Each side of a walking toy has a flat gear case in which this gear drives two others. It sits on a 2 mm square steel shaft, onto which a child pushes the closed case by hand. The neighbours lie 18 mm to either side and have 20 teeth of module 1. The case's plates are of clear blue ABS, 2.5 mm thick and 5.4 mm apart, with a 5.1 mm hole on the shaft's axis. A stalled toy can put 65 mN·m through one gear at the start; normal speed is about 110 rpm. The builder sets the two cases in time by eye, so this one must show when it points along the line to its neighbours. Two per toy make 400,000 a year.

The centre distance gives 2 × 18 − 20 = 16 teeth. The worst tooth load is 65/8 = 8.1 N on a 5 mm face, about 6 MPa, so moulded ABS is enough and acetal would be wasted.

Hubs of 4.8 mm reach into both plates and turn in their holes, so the case locates the gear even before the shaft is in. The square bore is 2.1 mm with a flared mouth at each end: loose enough for a child, and still driven by the flats.

A solid gear would sink as it cools. I pocket both faces down to a 1.4 mm web, which leaves a rim and thin spokes. Two arrows stay at full height in the pockets, pointing opposite ways along one line. Both faces are alike, so it can't be put in the wrong way up.

The part in FreeCAD (millimetres):

```python
"""Middle gear."""

from math import acos, cos, pi, radians, sin, tan
import FreeCAD as App
import Part
from FreeCAD import Vector

DRAFT = 1
PLAY = 0.2  # added to each hub's reach; half of it is the square bore's room on the shaft
LEAD_IN = 0.3
CASE_GAP = 5.4
PLATE_T = 2.5
SIDE_MODULE = 1
MIDDLE_TEETH = 16
SIDE_FACE = 5
SIDE_BACKLASH = 0.15
MIDDLE_HUB_D = 4.8
MIDDLE_RING_D = 11
WEB_T = 1.4
ARROW_W = 3.4
PLATE_IN = CASE_GAP / 2
PLATE_OUT = PLATE_IN + PLATE_T
HUB_OUT = PLATE_OUT + PLAY
SHAFT_W = 2
SHAFT_R = 0.4
Z = Vector(0, 0, 1)


def teeth(module, count, backlash, inset=0, z=0):
    """Outline of a 20 degree involute gear with a tooth on +X, drawn in by inset all round."""
    pitch = module * count / 2
    base, tip, root = pitch * cos(radians(20)), pitch + module - inset, pitch - 1.25 * module - inset
    involute = lambda r: tan(acos(base / r)) - acos(base / r)
    half = lambda r: ((pi * module / 2 - backlash) / (2 * pitch) + involute(pitch) - involute(max(r, base))
                      - inset / min(r, base))
    at = lambda r, angle: Vector(r * cos(angle), r * sin(angle), z)
    step = 2 * pi / count
    middle = (base + tip) / 2
    edges = []
    for a in (k * step for k in range(count)):
        edges += [
            Part.LineSegment(at(root, a - half(root)), at(base, a - half(base))).toShape(),
            Part.Arc(*[at(r, a - half(r)) for r in (base, middle, tip)]).toShape(),
            Part.LineSegment(at(tip, a - half(tip)), at(tip, a + half(tip))).toShape(),
            Part.Arc(*[at(r, a + half(r)) for r in (tip, middle, base)]).toShape(),
            Part.LineSegment(at(base, a + half(base)), at(root, a + half(root))).toShape(),
            Part.LineSegment(at(root, a + half(root)), at(root, a + step - half(root))).toShape(),
        ]
    return Part.Wire(edges)


def taper(d, length, angle=DRAFT / 2):
    """A round boss or hole with draft: d across at Z = 0, and narrower toward Z = length."""
    return Part.makeCone(d / 2, d / 2 - length * tan(radians(angle)), length)


def rounded_square(width, radius, z):
    """Outline of a square with round corners, centred on the Z axis."""
    w, c = width / 2, width / 2 - radius
    m = c + radius * cos(pi / 4)
    edges = []
    for k in range(4):
        turn = App.Rotation(Z, 90 * k)
        a, b, mid, d = [turn.multVec(Vector(x, y, z)) for x, y in ((w, -c), (w, c), (m, m), (c, w))]
        edges += [Part.LineSegment(a, b).toShape(), Part.Arc(b, mid, d).toShape()]
    return Part.Wire(edges)


def square_bore(width, half):
    """Half of a bore for the square shaft, from Z = 0 up, with its lead-in."""
    radius = SHAFT_R - 0.1
    flare = LEAD_IN * tan(radians(30))
    bore = Part.Face(rounded_square(width, radius, 0)).extrude(Vector(0, 0, half - LEAD_IN))
    lead_in = Part.makeLoft([
        rounded_square(width, radius, half - LEAD_IN),
        rounded_square(width + 2 * flare, radius + flare, half),
    ], True, True)
    return bore.fuse(lead_in)


# half of the gear, from Z = 0 up
inset = SIDE_FACE / 2 * tan(radians(DRAFT / 2))
gear = Part.makeLoft([
    teeth(SIDE_MODULE, MIDDLE_TEETH, SIDE_BACKLASH),
    teeth(SIDE_MODULE, MIDDLE_TEETH, SIDE_BACKLASH, inset, SIDE_FACE / 2),
], True, True)
gear.rotate(Vector(0, 0, 0), Z, 180 / MIDDLE_TEETH)

# recess around the hub, with a cross of ribs left standing
floor = WEB_T / 2
rib_l = MIDDLE_RING_D + 1
recess = Part.makeCylinder(MIDDLE_RING_D / 2, SIDE_FACE, Vector(0, 0, floor))
recess = recess.cut(Part.makeBox(rib_l, 1, SIDE_FACE, Vector(-rib_l / 2, -0.5, floor)))
recess = recess.cut(Part.makeBox(1, rib_l, SIDE_FACE, Vector(-0.5, -rib_l / 2, floor)))
for side in (1, -1):  # timing arrows, along X: they point at the two neighbours when the gear is set in time
    back, point = side * SHAFT_W / 2, side * (SHAFT_W / 2 + MIDDLE_RING_D / 2)
    arrow = Part.makePolygon([
        Vector(back, -ARROW_W / 2, floor),
        Vector(point, 0, floor),
        Vector(back, ARROW_W / 2, floor),
        Vector(back, -ARROW_W / 2, floor),
    ])
    recess = recess.cut(Part.Face(arrow).extrude(Vector(0, 0, SIDE_FACE)))
gear = gear.cut(recess)

hub = taper(MIDDLE_HUB_D + 0.05, HUB_OUT)
hub = hub.makeChamfer(LEAD_IN, [max(hub.Edges, key=lambda e: e.CenterOfMass.z)])
gear = gear.fuse(hub).removeSplitter()
gear = gear.cut(square_bore(SHAFT_W + PLAY / 2, HUB_OUT))

result = gear.fuse(gear.mirror(Vector(0, 0, 0), Z)).removeSplitter()
Part.show(result)
```
